Two sponge wheels throw a 40 mm ball forward. One part must guide the ball between them and hold both motors.

Datum: midway between the wheels; x right, y back, z up. Wheels, motors and covers repeat after half a turn about y.

- Wheels: 45 × 16, centred at x 0, z ±41. They slide off sideways, away from their motors.
- Upper motor: face at x 12.5, pointing left; 6.4 mm spigot, two M3 screws 17 apart along y.
- The ball comes from a 41.7 mm bore behind.
- The head rolls on that barrel by a ring of 50 mm outside diameter, y 22.1 to 27.1. A tab on the barrel, 5 wide, on the left at y 27.4 to 29.8, must stop it at ±90 degrees.
- Behind the tab, the barrel's lip, 54 mm across, starts at y 29.8. A 4 mm detent pin points at it from the right at y 31.3, z 0, with its tip at x 25.5.
- Muzzle ring in front at y -28.2, with two 4 mm keys.
- Right cover: seats at x 34 (y -23, z 56) and x 0 (y 25, z -58). Covers leave ±64 in height.
- The ball forces each wheel outward with 20 N. 4,000 a year.

The gap between the wheels sets the grip on the ball, so both motors belong on one rigid piece. I mould it in ABS; slides form the bore and the wheel windows.

- The middle is a tube 46 mm across. Its bore narrows from 42.8 mm at the back to 41.8 in front. Coming from a 41.7 mm bore, the ball meets no edge.
- Each window is 33 mm long and open to the side that its wheel slides off to. The tyre reaches about 2.7 mm into the passage.
- Two motor plates, 2.5 mm thick, stand on the tube, joined to it by a foot. The wheel's 20 N pulls along the plate, but 11.25 mm beside its middle, and so bends it with 225 N mm. A plain plate of ABS would bear the 6 MPa, but let the wheel yield by roughly 0.4 mm, over a quarter of the 1.5 mm by which the ball squeezes each tyre. So each plate has two ribs on its motor's side, 1.5 mm thick and 6 mm high, at y ±17 from the tube out to 50 mm from the datum: they make it about eight times as stiff, and its bending then lets the wheel yield by roughly 0.05 mm.
- Posts on the plates take the cover screws.
- The back opens to 50 mm for the guide ring. Its rim is set back 2.5 mm over the left half, and the two ends of that track meet the barrel's tab at ±90 degrees.
- Two slots in front hold the muzzle ring's keys.

CAD program (CadQuery, mm):

```python
"""Wheel carrier. The front discharge tube, with a window and a motor plate for each wheel"""

import cadquery as cq

DRAFT = 0.6
PILOT = 2.3
M3_CLEAR = 3.4
BOSS_D = 6.5
FORE_SCREW, REAR_SCREW, HEAD_POST = (-23, 56), (25, 58), 34
MUZZLE_BACK = -28.2
WHEEL_D = 45
WHEEL_W = 16
WHEEL_GAP = 37
WHEEL_Z = (WHEEL_D + WHEEL_GAP) / 2
MOTOR_X = 12.5
MOTOR_PLATE = 2.5
MOTOR_HOLES = 17
PLATE_RIB_Y, PLATE_RIB_T, PLATE_RIB_H, PLATE_RIB_ENDS = 17, 1.5, 6, (12, 50)  # the inner end is rooted in the tube's wall
ROLL_STOP_L = 2.4
RING_D = 50
RINGS_Y = (22.1, 33.9)
LIP_D, LIP_Y = 54, (29.8, 33.8)


def peg(d, start, end, spot, draft=0):
    """A round of diameter d at start, narrowing by the draft toward end."""
    return cq.Workplane("YZ", origin=(start, 0, 0)).moveTo(*spot).circle(d / 2).extrude(end - start, taper=draft)


def pilot(start, end, spot):
    """Cored holes for the 2.9 tapping screws."""
    return peg(PILOT + 0.1, start, end, spot, DRAFT)


def turned(*profile):
    """Revolves corners (radius, place along the axis) about Y."""
    return cq.Workplane("XY").polyline(profile).close().revolve(360, (0, 0, 0), (0, 1, 0))


MOTOR_PLATE_OUTLINE = [(-18, 18), (18, 18), (18, 29), (29, 54), (29, 62), (-27, 62), (-27, 52), (-18, 29)]
CARRIER_ENDS = (MUZZLE_BACK + 0.1, LIP_Y[0] - 0.1)
CARRIER_BORE = [(20.9, CARRIER_ENDS[0]), (21.4, RINGS_Y[0] - 0.1), (RING_D / 2, RINGS_Y[0] - 0.1), (RING_D / 2 + 0.08, CARRIER_ENDS[1])]

(front, back), face = CARRIER_ENDS, MOTOR_X - MOTOR_PLATE

plate = (
    cq.Workplane("YZ", origin=(face, 0, 0))
    .polyline(MOTOR_PLATE_OUTLINE).close()
    .extrude(MOTOR_PLATE)
    .edges(">Y and >Z").fillet(3)
    .edges("<Y and >Z").fillet(4)
)
foot = (
    cq.Workplane("XZ")
    .polyline([(-1, 18), (-1, 23.1), (face, 23.4), (face, 18)]).close()
    .extrude(19, both=True)
)
plate = plate.union(foot)
for y in (-PLATE_RIB_Y, PLATE_RIB_Y):  # stiffen the plate against the wheel's pull beside it
    rib = (
        cq.Workplane("YZ", origin=(MOTOR_X, y, sum(PLATE_RIB_ENDS) / 2))
        .rect(PLATE_RIB_T, PLATE_RIB_ENDS[1] - PLATE_RIB_ENDS[0])
        .extrude(PLATE_RIB_H, taper=DRAFT)
    )
    plate = plate.union(rib)
plate = (
    plate
    .union(peg(BOSS_D, face, 0, REAR_SCREW, DRAFT))
    .union(peg(BOSS_D + 0.4, MOTOR_X, HEAD_POST, FORE_SCREW, DRAFT))
    .cut(pilot(0, MOTOR_X, REAR_SCREW))
)
for mouth in (face, HEAD_POST):
    plate = plate.cut(pilot(mouth, (face + HEAD_POST) / 2, FORE_SCREW))
plate = plate.cut(peg(6.55, face, MOTOR_X, (0, WHEEL_Z)))
for y in (-MOTOR_HOLES / 2, MOTOR_HOLES / 2):
    plate = plate.cut(peg(M3_CLEAR, face, MOTOR_X, (y, WHEEL_Z)))

# Open to the side that the wheel slides off to.
window_x = (-15, WHEEL_W / 2 + 1.2)
wheel_window = (
    cq.Workplane("XY", origin=(sum(window_x) / 2, 0, 25))
    .placeSketch(cq.Sketch().rect(window_x[1] - window_x[0], 33).vertices().fillet(1))
    .extrude(-10, taper=1)
)

body = turned((0, front), (23, front), (23, 19), (LIP_D / 2, 20.5), (LIP_D / 2, back), (0, back))
for turn in (0, 180):
    body = (
        body
        .union(plate.rotate((0, 0, 0), (0, 1, 0), turn))
        .cut(wheel_window.rotate((0, 0, 0), (0, 1, 0), turn))
    )

track = ROLL_STOP_L + 0.1
result = (
    body
    .cut(turned((0, front), *CARRIER_BORE, (0, back)))
    .cut(cq.Workplane("XY").box(32.55, track, 60, centered=False).translate((-30, back - track, -30)))  # the roll stop's track
    .cut(cq.Workplane("XY").box(10, 1, 5, centered=False).translate((20, back - 1, -2.5)))  # clears the detent pin
    .cut(cq.Workplane("XY").box(60, 3, 4.3, centered=False).translate((-30, front, -2.15)))
)
```
